A boat's battery has 84 round cells standing in its case. Two of these parts, one low and one high, keep the cells in place; 1,200 are needed a year.

From the case's centre, in mm:
- Cells: 21.6 across, glued into 12 rows of seven. A row is 153.6 long, along y. Rows are 24.5 apart, centred on x 30, y −52.
- Case, at its narrower level: inside from x −119.7 to 179.2 and y ±154.2, with the outer corners at the +x end cut off by about 25.
- Ledges on the long walls, 8 deep, carry the low part from beneath, at 24 above the case's underside, and hold the high part down from above, at 65.
- Ribs on the case's floor and lid bear on both ends of the cells, through foam pads.
- A circuit board lies below, over x −105 to 165 and y 38 to 134. Its leads must pass up freely.
- The cells weigh 5.9 kg. The pack may lie either way up.
- It must not feed a fire.

The cells come glued in rows, so each row gets one slot of 154.1 × 21.8 mm instead of seven holes. Rows drop in whole, with 0.1 mm at each flank, and are glued. Between slots stand bars of 24.5 − 21.8 = 2.7 mm, which keep rows of different voltage apart.

The outline follows the case with about 0.4 mm to spare at its narrower level, so the walls hold the block sideways. Its long edges bear on the ledges, which lie beneath the low part and above the high one, so the block stays in place whichever way up the pack lies. The two strips beside the window, about 14 × 6 mm each, are too limber to carry their third of the cells' weight, 19 N: they would give by about 8 mm. There the pads under the cells take it.

Over the circuit board a window of 270 × 108 mm leaves room for the leads. A rail of 15 mm beyond it still reaches the far ledges.

Every feature goes straight through, and no hollow corner has a radius under 8 mm, so the part is routed from flat 6 mm sheet. It must not be laser-cut: ABS melts, which would spoil the thin bars, and gives off toxic fumes. The sheet is flame-retardant ABS, which also insulates.

CAD program (OpenSCAD, mm):

```openscad
// Cell holder.

$fn = 96;

BATTERY = [390, 340, 89];
BATTERY_CORNER = 34;
BATTERY_WALL = 3.5;
BATTERY_FLANGE = 11;
GRIP_SLOT = [40, 130];
GRIP_SLOT_X = -144.5;
CELL_D = 21.6;
CELL_PITCH = 22;
CELLS_IN_ROW = 7;
ROWS = 12;
ROW_PITCH = 24.5;
CELLS_AT = [30, -52];
CELL_HOLDER_T = 6;
BMS_BOARD = [270, 96];

module battery_outline(shrink) {
    offset(r = 24 - shrink)
        offset(delta = -24)
            hull() {
                square([BATTERY[0] - 2 * BATTERY_CORNER, BATTERY[1]], center = true);
                square([BATTERY[0], BATTERY[1] - 2 * BATTERY_CORNER], center = true);
            }
}

function row_place(k) = [CELLS_AT[0] + (k - (ROWS - 1) / 2) * ROW_PITCH, CELLS_AT[1]];

ROW_LENGTH = CELL_D + (CELLS_IN_ROW - 1) * CELL_PITCH;

// Upright slot, centred, by its overall length
module slot(length, width) {
    hull()
        for (s = [-1, 1])
            translate([0, s * (length - width) / 2])
                circle(d = width);
}

module rounded_rectangle(size, r) {
    offset(r = r)
        square([size[0] - 2 * r, size[1] - 2 * r], center = true);
}

linear_extrude(height = CELL_HOLDER_T)
    difference() {
        battery_outline(BATTERY_FLANGE + BATTERY_WALL + 1.7);
        translate([GRIP_SLOT_X + GRIP_SLOT[0] / 2 + BATTERY_WALL + 1.7 - 200, -200])
            square([200, 400]);
        for (k = [0 : ROWS - 1])
            translate(row_place(k))
                slot(ROW_LENGTH + 0.5, CELL_D + 0.2);
        translate([CELLS_AT[0], CELLS_AT[1] + ROW_LENGTH / 2 + 6 + (BMS_BOARD[1] + 12) / 2])
            rounded_rectangle([BMS_BOARD[0], BMS_BOARD[1] + 12], 8);  // for the leads
    }
```
